A hospital delivery cart needs a skin over its right drive wheel. Sizes in mm; heights from the floor, lengths from the drive axle, widths from the centre plane.

- Outer face at 240. Front and rear covers end 200 from the axle; the cabinet starts at height 383. The lower edge lines up with bumper and rear cover at height 52.
- Below the slot, the bumper's edge lies 230 forward and moves back 8.
- A laser needs an open slot, heights 171 to 209, from the front to 107 forward. A 10 mm lens sits in its end, at height 191 and width 228.
- Tyre: 200 diameter, outer face at 222, moving 13 down and 15 up.
- Light disc centred at height 204: 18 lamps on radius 93; four 2.9 mm screws on radius 76, at 45, 135, 225 and 305 degrees, counted from forward through upward.
- Four flat 25.6 mm magnet mounts bond inside, 146 either side of the axle, at heights 92 and 288.
- Wiped with disinfectant; 200 a year.

At 200 a year a shell this large suits vacuum forming: 3 mm ABS over one form, then routed. Forming asks for draft and round edges, so the flanges lean 3 degrees and the outer edge has a 5 mm radius.

The flanges are 20 mm deep and stiffen the flat face. That depth would put the lower one at width 220, inside the tyre's 222. Over 210 mm beside the wheel it is therefore cut back to 12 mm, which leaves 6 mm to the tyre.

Gaps of at least 1.5 mm part the cover from the front and rear covers, and 0.5 mm from the cabinet. Below the slot a toe runs on to 216 forward, 14 mm short of the bumper, so 6 mm remain at full stroke.

The slot is formed with its own flanges, and its end wall gives the lens a seat, drilled in a jig. Lamp holes are 9 mm and screw holes 3.4 mm. The face stays flat inside for the magnet mounts.

The model, in CadQuery:

```python
"""Right side cover.

X runs forward from the drive axle, Y up from the floor, and Z outward from the outer face, which lies at width 240.
"""

import math
import cadquery as cq

SKIN = 3  # wall of the vacuum-formed covers
BASE_H = 383
SKIRT_Z, SLOT_Z, LASER_Z = 52, (170, 210), 191
EDGE_R = 5
CORNER_R = 12
SIDE_DRAFT = 3
SEAM_Y = 200
SEAM = 1.5
SIDE_DEEP, SIDE_TOE_Y, SLOT_END_Y = 20, -216, -107
WHEEL_ARCH = (210, 12)  # the lower flange is cut back beside the wheel: length, depth left
DISC_Z = 204
DISC_SCREW_R, DISC_SCREW_ANGLES = 76, (45, 135, 225, 305)  # one is offset, so the board fits one way
LAMPS, LAMP_R, LAMP_HOLE = 18, 93, 9
LENS_D = 10
LENS_DEEP = 12
CLEAR = {3: 3.4, 4: 4.5, 5: 5.5, 6: 6.6}
WHEEL_D = 200
AXLE_Z = WHEEL_D / 2


def polar(radius, angles):
    return [(radius * math.cos(math.radians(a)), radius * math.sin(math.radians(a))) for a in angles]


DISC_SCREWS = polar(DISC_SCREW_R, DISC_SCREW_ANGLES)


def side_outline(z, wall):
    """The outline at z from the outer face, with its front toward -X until the cover is mirrored; its flanges lean in by the draft."""
    i = wall + (z + SIDE_DEEP) * math.tan(math.radians(SIDE_DRAFT))
    end = SEAM_Y - SEAM - i
    toe, slot_end = SIDE_TOE_Y + i, SLOT_END_Y + i
    bottom, top = SKIRT_Z + i, BASE_H - 0.5 - i
    slot_low, slot_high = SLOT_Z[0] + 1 - i, SLOT_Z[1] - 1 + i
    corner_r, slot_r = CORNER_R - 2 - i, EDGE_R + i
    return (
        cq.Workplane("XY", origin=(0, 0, z))
        .moveTo(toe + corner_r, bottom)
        .hLineTo(end - corner_r)
        .tangentArcPoint((corner_r, corner_r))
        .vLineTo(top - corner_r)
        .tangentArcPoint((-corner_r, corner_r))
        .hLineTo(-end + corner_r)
        .tangentArcPoint((-corner_r, -corner_r))
        .vLineTo(slot_high + corner_r)
        .tangentArcPoint((corner_r, -corner_r))
        .hLineTo(slot_end - slot_r)
        .tangentArcPoint((slot_r, -slot_r))
        .vLineTo(slot_low + slot_r)
        .tangentArcPoint((-slot_r, -slot_r))
        .hLineTo(toe + corner_r)
        .tangentArcPoint((-corner_r, -corner_r))
        .vLineTo(bottom + corner_r)
        .tangentArcPoint((corner_r, -corner_r))
        .close()
        .val()
    )


def side_body(wall, deep):
    body = cq.Solid.makeLoft([side_outline(-deep, wall), side_outline(-wall, wall)], True)
    return cq.Workplane(obj=body).faces(">Z").edges().fillet(EDGE_R - wall)


lens_hole = cq.Workplane("YZ", origin=(SLOT_END_Y - 2, LASER_Z, -LENS_DEEP)).circle(LENS_D / 2).extrude(8)
wheel_arch = cq.Workplane("XY", origin=(0, 0, -SIDE_DEEP)).box(
    WHEEL_ARCH[0], 2 * AXLE_Z, SIDE_DEEP - WHEEL_ARCH[1], centered=(True, True, False)
)
lamp_holes = (
    cq.Workplane("XY", origin=(0, DISC_Z, -SKIN - 1))
    .polarArray(LAMP_R, 0, 360, LAMPS)
    .circle(LAMP_HOLE / 2)
    .extrude(SKIN + 2)
)
screw_holes = (
    cq.Workplane("XY", origin=(0, DISC_Z, -SKIN - 1))
    .pushPoints(DISC_SCREWS)
    .circle(CLEAR[3] / 2)
    .extrude(SKIN + 2)
)

result = (
    side_body(0, SIDE_DEEP)
    .cut(side_body(SKIN, SIDE_DEEP + 1))
    .cut(lens_hole)
    .cut(wheel_arch)
    .mirror("YZ")
    .cut(lamp_holes)
    .cut(screw_holes)
)
```
